This is the frame and lower handle of a hand punch. Datum: pivot axis, x toward the handle end, z up.

- Pivot: the other lever, 12 mm wide, turns here on a pin of 6 mm, stepped to 4.5 mm at the far side.
- Turret: 13 mm wide, on a 15.95 mm axle at (−52, 18), held from both sides. The axle's end stops stand 17.6 mm apart.
- Detent spring, near side: a 3.8 mm wide nose enters at (−46.1, 28.7), sliding along a line 29° below x. Its 3.2 mm blind rivet sits at (−15.3, 10.9).
- Latch: 2 × 1.5 mm lugs, 15.4 mm over their ends, turn at (1.5, 13). Its catch needs 2.6 mm holes on the far side at (−1.2, 6.9) and (6.2, 8.3).

Keep z below 0 free for straps, forward of x = −26. Worst load: 1200 N up at the turret and 564 N up at the grip, 110 mm from the pivot. Damp hands. 100,000 a year.

One piece has to be handle, joint and turret fork, so I press a channel from 2 mm S355 strip and nickel plate it against damp hands. The handle is 14.5 mm wide, with 6.5 mm corners for the palm. The joint plates step out to 12.4 mm inside and the cheeks to 13.4 mm, giving lever and turret 0.4 mm of play each. The channel only widens toward its mouth, so it leaves the die in one stroke.

Holes are pierced after forming. The cheeks' 16.1 mm axle holes carry 600 N each, only 19 MPa of bearing. The detent window is 4.1 mm wide, so its sides guide the nose, and 2.1 mm of metal remains between it and the axle hole. The pivot holes are 6.1 mm near and 4.6 mm far.

The latch notches are open, so the lugs drop in; their lips are then staked from 2 to 1.1 mm apart. Forward of x = −26 the cheeks' lower edge stays above z = 3, clear of the strap.

The part in CadQuery (millimetres):

```python
"""Turret lever."""

from math import cos, radians, sin, tan
import cadquery as cq

def polar(length, angle, start=(0, 0)):
    """The point of the side view that lies length from start, at angle."""
    return start[0] + length * cos(radians(angle)), start[1] + length * sin(radians(angle))


def turned(side, angle, start=(0, 0)):
    """A point of the side view, turned counter-clockwise by angle and laid off from start."""
    return polar(side[1], angle + 90, polar(side[0], angle, start))


def way(length, angle):
    """A move in the side view."""
    x, z = polar(length, angle)
    return x, 0, z


SHEET = 2
HANDLE_W = 14.5
WAIST_W = 12
HANDLE_R = 6.5
PLAY = 0.4  # between the plates and what turns in them
PIVOT_D, TAIL_D, HOLE_PLAY = 6, 4.5, 0.1
TURRET = (-52, 18)
TUBE_SIZES = (2, 2.5, 3, 3.5, 4, 4.5)  # the holes that they cut, clockwise in order of size
INDEX = 360 / len(TUBE_SIZES)
TUBE_LEAN = 1  # of the working tube
HUB_W = 13
HUB_BORE = 16
CHEEK_HOLE = HUB_BORE + HOLE_PLAY
JOINT_W = WAIST_W + PLAY + 2 * SHEET
HEAD_W = HUB_W + PLAY + 2 * SHEET
STEP_ANGLE, STEP_R = 40, 3
FRONT_STEP, REAR_STEP = (11.5, 10), (-10.5, -14)  # distances from the pivot
CHEEK_R, CHEEK_FROM, CHEEK_ARC = 14.6, 160, 125
LOWER_BACK = [(-120, -18), (16.5, -18), (50, -24.5), (105, -32.5), (230, -58.5)]  # runs on past the trim at both ends
LOWER_BACK_RADII = [20, 300, 300]
PEAK = (-43.5, 35.2)
BROW = [(-60, 30.7), (-52.5, 33.6), PEAK]
UPPER_EDGE = [PEAK, (-40.5, 30.5), (-34, 25.8), (-25, 24.6), (-15, 22.7), (-5, 19.3), (2, 15.8), (7, 12.7), (18, 5.2), (32, -2.7),
              (50, -10.5), (62, -13), (96, -18), (117, -23), (130, -29.5), (135, -36), (134, -41)]
THROAT = [(-42, 6.3), (-35, 8.4), (-29.5, 9), (-24, 8), (-19, 5), (-14.7, -0.3), (-11, -5.8), (-6, -9), (0, -10), (9, -11), (13, -13.2), (18, -20)]
WAIST_ANGLE, WAIST_TOP = 37, 8.7  # the other lever's back at the joint: slant, and distance from the pivot
CREST = polar(WAIST_TOP, WAIST_ANGLE + 90)
DETENT_R, DETENT_ANGLE = 12.2, TUBE_LEAN + INDEX
DETENT = polar(DETENT_R, DETENT_ANGLE, TURRET)
LEAF_HOLE = (35.5, -0.6)
WINDOW_W, WINDOW_FROM, WINDOW_TO = 4.1, -3.8, 6.2
BLIND_HOLE = 3.3
LATCH_T = 1.5
LUG = polar(9, WAIST_ANGLE, polar(LATCH_T / 2, WAIST_ANGLE + 90, CREST))
NOTCH_D, NOTCH_ANGLE, NOTCH_L = 2.6, 45, 6
MOUTH_STAKED = 1.1
LATCH_SET = 69.3
FINGER_KINK = 1
FINGER_DIP = 25
FINGER_L = 7.5
CLICK_D = 2.6
PAD = polar(FINGER_L, 180 + FINGER_DIP, (FINGER_KINK, 0))
CLICKS = [turned(PAD, WAIST_ANGLE + turn, LUG) for turn in (0, LATCH_SET)]


def rounded(plane, points, radii):
    """A closed outline through the points; the radii round its corners from the second point on, 0 leaves one sharp."""
    corners = [cq.Vector(*p) for p in points]
    outline = cq.Workplane(plane).moveTo(*points[0])
    for before, corner, after, radius in zip(corners, corners[1:], corners[2:] + corners[:1], radii):
        if radius:
            come, go = (corner - before).normalized(), (after - corner).normalized()
            reach = radius * tan(come.getAngle(go) / 2)
            start = corner - come * reach
            outline = outline.lineTo(start.x, start.y).tangentArcPoint((come + go) * reach)
        else:
            outline = outline.lineTo(corner.x, corner.y)
    return outline.close()


def turret_form(inset):
    """The turret lever's channel before trimming: its outside, or with an inset of SHEET its inside."""
    side = rounded("XZ", LOWER_BACK + [(LOWER_BACK[-1][0], 200), (LOWER_BACK[0][0], 200)], LOWER_BACK_RADII + [0, 0, 0])
    if inset:
        side = side.offset2D(-inset)
    # The joint plates are stepped out from the handle, and the cheeks from them, so the channel widens toward its mouth
    rows = [(REAR_STEP[1] - SHEET - 1 + inset, HANDLE_W), (REAR_STEP[1], HANDLE_W), (REAR_STEP[0], JOINT_W), (FRONT_STEP[1], JOINT_W), (FRONT_STEP[0], HEAD_W), (300, HEAD_W)]
    plan = rounded(
        cq.Plane(origin=(0, 0, 0), xDir=way(1, STEP_ANGLE + 90), normal=way(1, STEP_ANGLE)),
        [(u, inset - w / 2) for u, w in rows] + [(u, w / 2 - inset) for u, w in reversed(rows)],
        [STEP_R] * 4 + [0, 0] + [STEP_R] * 4 + [0],
    )
    form = plan.extrude(300, both=True).intersect(side.extrude(HEAD_W, both=True))
    # The handle, with its round back
    handle = (
        side.toPending().extrude(HANDLE_W / 2 - inset, both=True)
        .edges().filter(lambda e: abs(e.Center().y) > 1 and e.Center().z < 0)
        .fillet(HANDLE_R - inset)
    )
    return form.union(handle)


mouth = MOUTH_STAKED

cheek_start, cheek_middle, cheek_end = [polar(CHEEK_R, CHEEK_FROM + turn, TURRET) for turn in (0, CHEEK_ARC / 2, CHEEK_ARC)]
trim = (
    cq.Workplane("XZ")
    .moveTo(*cheek_start)
    .spline(BROW, tangents=[polar(1, CHEEK_FROM - 90), polar(1, 9)], includeCurrent=True)
    .spline(UPPER_EDGE)
    .lineTo(THROAT[-1][0], UPPER_EDGE[-1][1])
    .lineTo(*THROAT[-1])
    .moveTo(*cheek_start)
    .threePointArc(cheek_middle, cheek_end)
    .spline(THROAT, tangents=[polar(1, CHEEK_FROM + CHEEK_ARC + 90), polar(1, -60)], includeCurrent=True)
    .wire()
    .moveTo(*TURRET).circle(CHEEK_HOLE / 2)
    .extrude(HANDLE_W, both=True)
)

# Notch for the latch's lugs
notch = (
    cq.Workplane("XZ", origin=(LUG[0], 0, LUG[1]))
    .transformed(rotate=(0, 0, NOTCH_ANGLE))
    .circle(NOTCH_D / 2).extrude(HANDLE_W, both=True)
    .moveTo(NOTCH_L / 2, 0).rect(NOTCH_L, mouth).extrude(HANDLE_W, both=True)
)

# Near side: pivot hole, detent window and the leaf's rivet hole
pivot_hole = cq.Workplane("XZ").circle((PIVOT_D + HOLE_PLAY) / 2).extrude(HANDLE_W)
detent_holes = (
    cq.Workplane("XZ", origin=(DETENT[0], 0, DETENT[1]))
    .transformed(rotate=(0, 0, DETENT_ANGLE - 90))
    .moveTo((WINDOW_FROM + WINDOW_TO) / 2, 0).slot2D(WINDOW_TO - WINDOW_FROM, WINDOW_W)
    .moveTo(*LEAF_HOLE).circle(BLIND_HOLE / 2)
    .extrude(HANDLE_W)
)

# Far side: the holes for the pivot's tail and for the latch's pad
tail_hole = cq.Workplane("XZ").circle((TAIL_D + HOLE_PLAY) / 2).extrude(-HANDLE_W)
click_holes = cq.Workplane("XZ").pushPoints(CLICKS).circle(CLICK_D / 2).extrude(-HANDLE_W)

lever = (
    turret_form(0)
    .cut(turret_form(SHEET))
    .intersect(trim)
    .cut(notch)
    .cut(pivot_hole)
    .cut(detent_holes)
    .cut(tail_hole)
    .cut(click_holes)
)

result = lever
```
